We need the tube of a single-use 3 mL cryogenic vial, 3,000,000 a year. Heights are in mm above the bench.

- **Cap, closed:** mouth at 57.5. Right-hand thread, two starts, lead 4.2, major diameter 11.9, crest diameter 10.9, crests 0.5 wide, flanks 25°. One ridge's centre crosses +x at 58.0.
- **Rubber washer in the cap:** underside at 64.0, diameters 8.9 to 10.9. Squeeze it 0.25. A 9.3 spigot enters your mouth down to 63.1.
- Heights of the three pieces may scatter by 0.4 in total; the seal must still close first.
- **Racks:** 12.7 holes. A locking rack, tooled to suit, must hold the base against 0.3 N m either way. The tube also stands alone.
- **Contents:** marks from 1 to 3 mL by 0.1, and 0.8 mL free above.
- **Environment:** −196 °C vapour, 121 °C autoclave, 95 kPa inside.

The washer fixes the top: 64.0 plus 0.25 of squeeze puts the rim at 64.25 mm. The rim is 0.5 mm wide with round edges, and bears near the middle of the washer. The shoulder is at 57.1 mm, 0.4 mm below the cap, to absorb the scatter.

Neck crests of 11.7 mm overlap the cap's by 0.4 mm a side. With a 9.5 mm mouth, 0.6 mm of wall remains under the thread, and the spigot has 0.2 mm of play.

The body is 12.4 mm at most, for the 12.7 mm hole. It holds 4.1 mL to the brim, 1.1 mL above the top mark.

Medical PP is injection moulded in a seamless cavity, with slides only at the neck. Body, skirt and fins therefore narrow towards the feet, and the ticks are just 0.08 mm deep so that they strip.

Two notches and six fins on the skirt give the rack faces to hold in both directions. The round bottom stays 0.95 mm off the bench.

The part in CadQuery (millimetres):

```python
"""Tube."""

from math import cos, pi, radians, sin, tan
import cadquery as cq

HEIGHT = 71
FRONT = -90  # the direction of -y, in degrees round the axis
DRAFT = 0.5
SLOPE = tan(radians(DRAFT))
CORNER_R = 0.2
THREAD_D = 11.7
THREAD_DEPTH = 0.5  # leaves 0.6 of wall in the neck; formed in the cap by a core that unscrews
THREAD_PLAY = 0.2  # on the diameter, for 0.1 of scatter in each piece
PITCH = 2.1
STARTS = 2
NECK_CREST_W, CAP_CREST_W = 1, 0.5
FLANK = tan(radians(25))  # as steep as the neck's slides release
RIDGE_Z = 0.5  # where the cap's ridge passes +x, above its mouth
RIDGE_TURNS = 2.25  # before the ends are chamfered
LEAD = STARTS * PITCH
NECK_D = THREAD_D - 2 * THREAD_DEPTH
OVERLAP = THREAD_DEPTH - THREAD_PLAY / 2
RIDGE_RISE = (NECK_CREST_W + CAP_CREST_W) / 2 + FLANK * OVERLAP  # the neck's ridge bears on top of the cap's
MOUTH_D = 9.5  # of the tube
LEAD_IN = 0.5  # length of the tapers on the neck's tip and the spigot's nose
WASHER_T = 1.2
SQUEEZE = 0.25  # by the tube's rim
CAP_H = 13.5
RECESS_DEPTH = 4.8
CROSS_WALL = 1
FLOOR_Z = CAP_H - RECESS_DEPTH
SEAT_Z = FLOOR_Z - CROSS_WALL
BARB_Z = SEAT_Z - WASHER_T
CAP_Z = HEIGHT - CAP_H
WASHER_Z = CAP_Z + BARB_Z
BODY_D = 12.4  # standard cryovial, for rack and box holes of 12.7 to 13.8
BODY_LOW_D = 11.7
SHOULDER_GAP = 0.4
TIP_H = 0.6  # plain, under the rim
RIM_D = 10.5  # over the middle of the washer
RIM_R = 0.15
BOWL_R = 4.55  # the round bottom, inside
BOWL_Z = 6.7  # its centre
BOWL_WALL = 1.2
TUBE_H = WASHER_Z + SQUEEZE
SHOULDER_Z = CAP_Z - SHOULDER_GAP
BORE_SLOPE = (MOUTH_D / 2 - BOWL_R) / (TUBE_H - BOWL_Z)  # 0.2 degrees, for a polished round core
BASE_H = 7.2
BASE_D = 11.5
SKIRT_D = 10.4
SKIRT_WALL = 0.8
NOTCH_W = 4
NOTCH_H = 3.6
NOTCH_TURN = FRONT + 37
FINS = 3
FIN_STEP = 45
FIN_W = 1
FIN_L = 1.2
FIN_R = 0.3
FIN_D = 11.6
TICK_TENTHS = range(10, 31)  # 1.0 to 3.0 mL
TICK_END = FRONT - 7
TICK_ARC, HALF_ARC, WHOLE_ARC = 46, 54, 62
TICK_R = 0.2
TICK_DEPTH = 0.08


def level(ml):
    """Height at which the round bottom and the tapered bore hold so many millilitres."""
    in_bore = 1000 * ml - 2 / 3 * pi * BOWL_R**3
    return BOWL_Z + ((BOWL_R**3 + 3 * BORE_SLOPE * in_bore / pi) ** (1 / 3) - BOWL_R) / BORE_SLOPE


def body_radius(z):
    return (BODY_LOW_D + (BODY_D - BODY_LOW_D) * (z - BASE_H) / (SHOULDER_Z - BASE_H)) / 2


def turned(body, angle):
    return body.rotate((0, 0, 0), (0, 0, 1), angle)


def thread(wall_r, way, crest_w, z, low, high):
    """Ridges on a wall, outward (way 1) or inward (-1), that pass +x at z and run out at low and high."""
    lap = 0.1  # into the wall
    foot_r, crest_r = wall_r - way * lap, wall_r + way * THREAD_DEPTH
    foot_w = crest_w + 2 * FLANK * (THREAD_DEPTH + lap)
    ridge = (
        cq.Workplane("XZ")
        .polyline([(foot_r, -foot_w / 2), (crest_r, -crest_w / 2), (crest_r, crest_w / 2), (foot_r, foot_w / 2)])
        .close()
        .sweep(cq.Wire.makeHelix(LEAD, RIDGE_TURNS * LEAD, wall_r), isFrenet=True)
        .translate((0, 0, z - PITCH))
    )
    # Both ends are chamfered at 45 degrees
    room = (
        cq.Workplane("XZ")
        .polyline([(wall_r - way, low - 1), (wall_r + way, low + 1), (wall_r + way, high - 1), (wall_r - way, high + 1)])
        .close()
        .revolve(360, (0, 0, 0), (0, 1, 0))
    )
    ridge = ridge.intersect(room)
    return [turned(ridge, start * 360 / STARTS) for start in range(STARTS)]


def bore():
    """The room inside the tube."""
    return (
        cq.Workplane("XZ")
        .moveTo(0, BOWL_Z - BOWL_R)
        .threePointArc((BOWL_R * sin(pi / 4), BOWL_Z - BOWL_R * cos(pi / 4)), (BOWL_R, BOWL_Z))
        .lineTo(MOUTH_D / 2, TUBE_H)
        .lineTo(0, TUBE_H)
        .close()
        .revolve(360, (0, 0, 0), (0, 1, 0))
    )


foot_r = SKIRT_D / 2 - SLOPE * NOTCH_H
hollow_r = foot_r - SKIRT_WALL

# Skirt, body and neck
tube = (
    cq.Workplane("XZ")
    .moveTo(0, 0)
    .lineTo(foot_r, 0)
    .lineTo(SKIRT_D / 2, NOTCH_H)
    .lineTo(BASE_D / 2, BASE_H)
    .lineTo(BODY_LOW_D / 2, BASE_H)
    .lineTo(BODY_D / 2, SHOULDER_Z)
    .lineTo(NECK_D / 2 + CORNER_R, SHOULDER_Z)
    .tangentArcPoint((-CORNER_R, CORNER_R))
    .lineTo(NECK_D / 2, TUBE_H - LEAD_IN)
    .lineTo(RIM_D / 2, TUBE_H)
    .lineTo(0, TUBE_H)
    .close()
    .revolve(360, (0, 0, 0), (0, 1, 0))
)

# Hollow of the skirt, round the bottom
bottom = cq.Workplane("XY", origin=(0, 0, BOWL_Z)).sphere(BOWL_R + BOWL_WALL)
hollow = (
    cq.Workplane("XZ")
    .polyline([(0, 0), (hollow_r, 0), (hollow_r - SLOPE * BOWL_Z, BOWL_Z), (0, BOWL_Z)])
    .close()
    .revolve(360, (0, 0, 0), (0, 1, 0))
    .cut(bottom)
    .edges("%CIRCLE")
    .edges(">Z")
    .fillet(CORNER_R)
)
tube = tube.cut(hollow)

# Notches, which leave the bottom whole
notches = cq.Workplane("XY").rect(BODY_D, NOTCH_W).extrude(NOTCH_H, taper=2 * DRAFT)
tube = tube.cut(turned(notches, NOTCH_TURN).cut(bottom))

# Fins
fin = (
    cq.Workplane("XY", origin=((FIN_D - FIN_L) / 2, 0, BASE_H))
    .placeSketch(cq.Sketch().rect(FIN_L, FIN_W).vertices().fillet(FIN_R))
    .extrude(-BASE_H, taper=DRAFT)
)
for foot in (NOTCH_TURN - 90, NOTCH_TURN + 90):
    for i in range(FINS):
        tube = tube.union(turned(fin, foot + (i - 1) * FIN_STEP))

# Bore, and the rim that seals, round on both edges
tube = tube.cut(bore()).faces(">Z").edges().fillet(RIM_R)

# Ticks, longer at each half and whole millilitre
for tenth in TICK_TENTHS:
    z = level(tenth / 10)
    arc = TICK_ARC if tenth % 5 else HALF_ARC if tenth % 10 else WHOLE_ARC
    tick = (
        cq.Workplane("XZ")
        .moveTo(body_radius(z) - TICK_DEPTH + TICK_R, z)
        .circle(TICK_R)
        .revolve(arc, (0, 0, 0), (0, 1, 0))
    )
    tube = tube.cut(turned(tick, TICK_END - arc))

for ridge in thread(NECK_D / 2, 1, NECK_CREST_W, CAP_Z + RIDGE_Z + RIDGE_RISE, CAP_Z, TUBE_H - TIP_H):
    tube = tube.union(ridge)

result = tube
```
